Between the two plates of a belay device, 15.5 mm apart, something must guide the rope round the cam and fill the space up to the carabiner. It carries no fall load, only rubbing rope up to 11 mm thick.

Datum: hinge centre on the rear plate's face; x right, y up, z to the front.

- A steel eye, 10 mm across, stands round the hinge; its brake face runs from (-11, -4) to (1, 15). This friction plate is 1.5 mm thick behind the face, 3.6 mm over the face's lower half, and bends over at the top to end at (10, 7).
- The cam's groove has its lowest point at (-33, -1.5); the rope passes below it.
- The carabiner, 12 mm thick, passes at (-71.5, 6) and must be free to tilt. There the rear plate's end bends 24 degrees forward, toward the lower left (205 degrees), with an inner radius of 21 mm; the bend's corner lies about 3 mm past the carabiner's centre.
- An ST2.9 screw comes through the rear plate at (-63, -8.5) and stands 6.5 mm proud.
- The front plate swings. A pip on it dips 1.5 mm into the gap, 8 mm from the hinge.

Expect -30 to 60 °C and wet grit. Weight matters, and we need 200,000 a year.

Since it only guides rope, this can be a light moulding: PA6-GF30, injection moulded in one piece and cored out from the face that lies on the rear plate, where the pockets stay hidden. The outside has 0.6 degrees of draft and the pockets 1 degree.

With an outside that runs straight down to the rear plate, the body would stand on a solid foot 10 mm wide below the rope channel, near x = -30, and be nearly 6 mm thick, against walls of 1.8 mm, so it could sink and hold voids. The underside is therefore cut back along its whole length, in an outward curve of 20 mm radius that starts from y = -13 at the rear plate and meets the outside about 8 mm up; that leaves about 3 mm there. Toward the screw the body stays 4 to 5 mm thick and may still sink a little.

The rope channel is a smooth curved wall that leaves about 13 mm below the cam's groove, enough for an 11 mm rope. Round the carabiner a conical bay, 18.6 mm wide at the back, opens toward the front, so the bar can tilt, and the rim falls away toward it. The edges that rope and carabiner rub are rounded by 0.8 mm.

A 10.2 mm bore sits round the steel eye and locates the body; one screw in a 2.4 mm pilot hole holds the other end. The top stays 0.3 mm below the front plate. Round the hinge it steps down to 13.7 mm, which leaves the pip 0.3 mm of air.

The model, in CadQuery:

```python
"""Filler body."""

from math import atan2, cos, degrees, radians, sin, tan
import cadquery as cq


def at(way, x, y=0, about=(0, 0)):
    """The point x along a direction and y to its left."""
    c, s = cos(radians(way)), sin(radians(way))
    return about[0] + x * c - y * s, about[1] + x * s + y * c


BASE_T = 3
GAP = 15.5  # between the plates
PLAY, RUN = 0.2, 0.1
WALL, WEB = 1.8, 1.2  # walls and ribs of the mouldings
BRAKE_WAY, BRAKE_BEND, BRAKE_Y, CREST_Y, BRAKE_END, CREST_END = 58, 100, 7, 12, -9.5, 3
BRAKE_R, BRAKE_T, FOOT_T = 4, 1.5, 3.6
BRAKE_EYE_D = 10
CREST_WAY = BRAKE_WAY - BRAKE_BEND
APEX = (CREST_Y - BRAKE_Y * cos(radians(BRAKE_BEND))) / sin(radians(BRAKE_BEND))


def brake_back(gap):
    """The friction plate's back, or the filler's seat for it, from crest to foot."""
    t, foot = BRAKE_T + gap, BRAKE_Y - FOOT_T - gap
    return [(*at(CREST_WAY, CREST_END + gap, CREST_Y - t), 0), (*at(BRAKE_WAY, APEX - t * tan(radians(BRAKE_BEND / 2)), BRAKE_Y - t), BRAKE_R - t),
            (*at(BRAKE_WAY, 5.5 + gap, BRAKE_Y - t), 2), (*at(BRAKE_WAY, 3 + gap, foot), 0), (*at(BRAKE_WAY, BRAKE_END - gap, foot), 0)]


EYE = (-71.5, 6)
TOE_WAY, TOE_ANGLE, TOE_R = 205, 24, 7 * BASE_T  # the rear plate's end is bent forward, square to the carabiner's curve
TOE = at(TOE_WAY, 3, about=EYE)
KEEL = -13  # the body's lower edge on the rear plate
SCREW = (-63, -8.5)
SCREW_L = 9.5
HINGE_END = [(8, -9, 10), (*at(CREST_WAY, 9, CREST_Y), 5.5)]
BAY = (-72.2, 6)  # the body's opening round the carabiner
SEAT = [(*at(CREST_WAY, CREST_END + PLAY, CREST_Y), 0), *brake_back(PLAY), (*at(BRAKE_WAY, BRAKE_END - PLAY, 8.5), 0)]
FILLER = [(-82.5, 22, 1), (-86.5, 14, 35), (-88.5, -5, 13), (-62, -14.5, 100), (-28, -19.5, 50), *HINGE_END, *SEAT, (-30.5, -13.5, 30)]
CHANNEL = {0.9: [(-12, 0), (-15, -3.5), (-21, -6), (-31, -6.5), (-45, -2.5), (-58, 6), (-66, 12)],  # contours of the rope channel
           5.5: [(-10.8, -1), (-14.2, -7.5), (-20.5, -13), (-31, -14), (-48, -11), (-63, -3), (-75, 5)],  # it ends just above the braking face
           16.5: [(-10, -1), (-14.3, -8.5), (-20.3, -15.3), (-31, -16.7), (-50, -14.5), (-68, -9.5), (-82, 0)]}
PIP_H = 1.5
TRACK = GAP - PIP_H - 0.3  # filler and friction plate step down under the pip


def outline(corners, on, shift=0):
    """A polygon with rounded corners (x, y, radius), its sides shifted to their left."""
    for i, (x, y, r) in enumerate(corners):
        before, after = corners[i - 1], corners[(i + 1) % len(corners)]
        way = degrees(atan2(y - before[1], x - before[0]))
        turn = (degrees(atan2(after[1] - y, after[0] - x)) - way + 180) % 360 - 180
        half = radians(turn / 2)
        corner = at(way + turn / 2, 0, shift / cos(half), about=(x, y))
        bend = (r if turn > 0 else -r) - shift if r else 0  # radius, negative in a right turn
        length = bend * tan(half)
        start = at(way, -length, about=corner)
        on = on.lineTo(*start) if i else on.moveTo(*start)
        if bend:
            middle = at(way + turn / 2, 0, bend / cos(half) - bend, about=corner)
            on = on.threePointArc(middle, at(way + turn, length, about=corner))
    return on.close()


def level(z):
    return cq.Workplane("XY", origin=(0, 0, z))


def upright(way, about=(0, 0)):
    """A workplane with x along a direction and y toward the front."""
    return cq.Workplane(cq.Plane(origin=(*about, 0), xDir=(*at(way, 1), 0), normal=(*at(way, 0, -1), 0)))


def flat(side):
    """The plane face between the lower and the upper edge of a ruled side."""
    edges = sorted(side.Edges(), key=lambda e: e.Center().z)
    low, high = edges[0], edges[-1]
    points = [low.startPoint(), low.endPoint(), high.endPoint(), high.startPoint()]
    return cq.Face.makeFromWires(cq.Wire.makePolygon(points, close=True))


def drafted(corners, z0, z1, angle=1):
    """A counterclockwise outline extruded from z0 to z1, narrowing on the way."""
    inset = (z1 - z0) * tan(radians(angle))
    wires = [outline(corners, level(z0)).val(), outline(corners, level(z1), inset).val()]
    # a ruled loft leaves its straight sides as splines; true planes can be filleted past their ends
    faces = [f if f.geomType() in ("PLANE", "CONE") else flat(f) for f in cq.Solid.makeLoft(wires, True).Faces()]
    return cq.Workplane(obj=cq.Solid.makeSolid(cq.Shell.makeShell(faces)))


def base_form():
    """All that lies behind the base plate's inner face (z = 0)."""
    toe = at(TOE_ANGLE, 70)
    corners = [(-150, 0, 0), (0, 0, TOE_R + BASE_T / 2), (*toe, 0), (toe[0], -40, 0), (-150, -40, 0)]
    return outline(corners, upright(TOE_WAY, TOE).center(0, -BASE_T / 2), BASE_T / 2).extrude(120, both=True)


def rope_channel():
    wires = [level(z).spline(row).lineTo(-55, 30).close().val() for z, row in CHANNEL.items()]
    return cq.Workplane(obj=cq.Solid.makeLoft(wires))


def under_belly():
    """The room under the body's belly, which curves in to the rear plate."""
    return (
        cq.Workplane("YZ")
        .moveTo(KEEL, 0)
        .radiusArc((-19, 11), 20)
        .lineTo(-60, 11)
        .lineTo(-60, -5)
        .lineTo(KEEL, -5)
        .close()
        .extrude(120, both=True)
    )


def bay_slot(z, inset):
    """The arched pocket round the bay; its outer side runs on into the round pocket at its foot."""
    r = 0.9 - inset
    head, foot = at(156, 12.1, about=BAY), at(280, 12.1, about=BAY)
    return (
        level(z)
        .moveTo(*at(156, 12.1 + r, about=BAY))
        .threePointArc(at(218, 12.1 + r, about=BAY), at(281.5, 12.1 + r, about=BAY))
        .lineTo(*at(-52.5, r, about=foot))
        .threePointArc(at(10, r, about=foot), at(100, r, about=foot))
        .threePointArc(at(218, 12.1 - r, about=BAY), at(156, 12.1 - r, about=BAY))
        .threePointArc(at(66, r, about=head), at(156, r, about=head))
        .close()
        .val()
    )


def filler_pockets():
    depth = TRACK - WALL
    eye_r = BRAKE_EYE_D / 2 + WALL
    pockets = drafted([(-15.5, -11.3, 1), (-5.5, -11.3, 30), (7, -7.2, 8), (11.5, 1.2, 3), (2, 9.7, 1), (-6.5, -8.8, 1), (-10.5, -7, 1)], 0, depth)
    pockets = pockets.cut(cq.Solid.makeCone(eye_r, eye_r + depth * tan(radians(1)), depth))
    for way in (-95, -25):
        rib = [(*at(way, x, y), 0) for x, y in ((3, -WEB / 2), (13, -WEB / 2), (13, WEB / 2), (3, WEB / 2))]
        pockets = pockets.cut(drafted(rib, 0, depth, -1))

    bank_h = 6.5
    inset = bank_h * tan(radians(1))
    pockets = pockets.union(drafted([(-60, -11.3, 1), (-46, -11.3, 1), (-60, -1, 1)], 0, bank_h))
    pockets = pockets.union(cq.Workplane(obj=cq.Solid.makeLoft([bay_slot(0, 0), bay_slot(bank_h, inset)], True)))
    for x, y in ((-81, 16), (-68.5, -8)):
        pockets = pockets.union(cq.Workplane(obj=cq.Solid.makeCone(2, 2 - inset, bank_h, cq.Vector(x, y, 0))))

    for shift in ((-0.5, -1.6, -1.4), (1.8, -0.8, -0.8)):
        pockets = pockets.cut(rope_channel().translate(shift))
    return pockets


top = GAP - 0.3
body = drafted(FILLER, -1, top, 0.6)

# the rim falls toward the carabiner
rim = [(-20, top, 0), (-48, top, 120), (-95, 7, 0), (-95, 20, 0), (-20, 20, 0)]
body = body.cut(outline(rim, cq.Workplane("XZ")).extrude(40, both=True))

# and is rounded off toward the cam
rim_end = [(-8, 11, 0), (-1.2, 9.3, 3), (1, 3, 0), (1, 20, 0), (-8, 20, 0)]
body = body.cut(outline(rim_end, upright(55.5, FILLER[0][:2])).extrude(14, both=True))

body = body.cut(rope_channel())
# the bay is 9.3 in radius at z = 0 and runs out through the bottom
body = body.cut(cq.Solid.makeCone(7.9, 10.7, 2 * GAP, cq.Vector(*BAY, -GAP)))

# track of the side plate's pip
track = (
    upright(185)
    .polyline([(1, TRACK), (20, TRACK), (23, GAP), (1, GAP)])
    .close()
    .revolve(200, (0, 0), (0, 1))
)
body = body.cut(track)

bay_middle = cq.Vertex.makeVertex(*BAY, GAP / 2)
bay = min(body.faces("%CONE").vals(), key=lambda f: f.distance(bay_middle))
channel = max(body.faces("%BSPLINE").vals(), key=lambda f: f.Area())
rubbed = [e for e in bay.Edges() if e.BoundingBox().zmax > 5] + [e for e in channel.Edges() if e.BoundingBox().zmin > 10]
body = body.newObject(rubbed).fillet(0.8)  # only the edges that rope and carabiner rub are rounded

# the base plate trims the rounded edges too
body = body.cut(base_form()).cut(under_belly()).cut(filler_pockets())
body = body.cut(cq.Solid.makeCone(BRAKE_EYE_D / 2 + RUN, BRAKE_EYE_D / 2 + 0.25, GAP))

# pilot hole
body = body.cut(cq.Solid.makeCone(1.22, 1.16, SCREW_L - BASE_T + 0.6, cq.Vector(*SCREW, 0)))

result = body
```
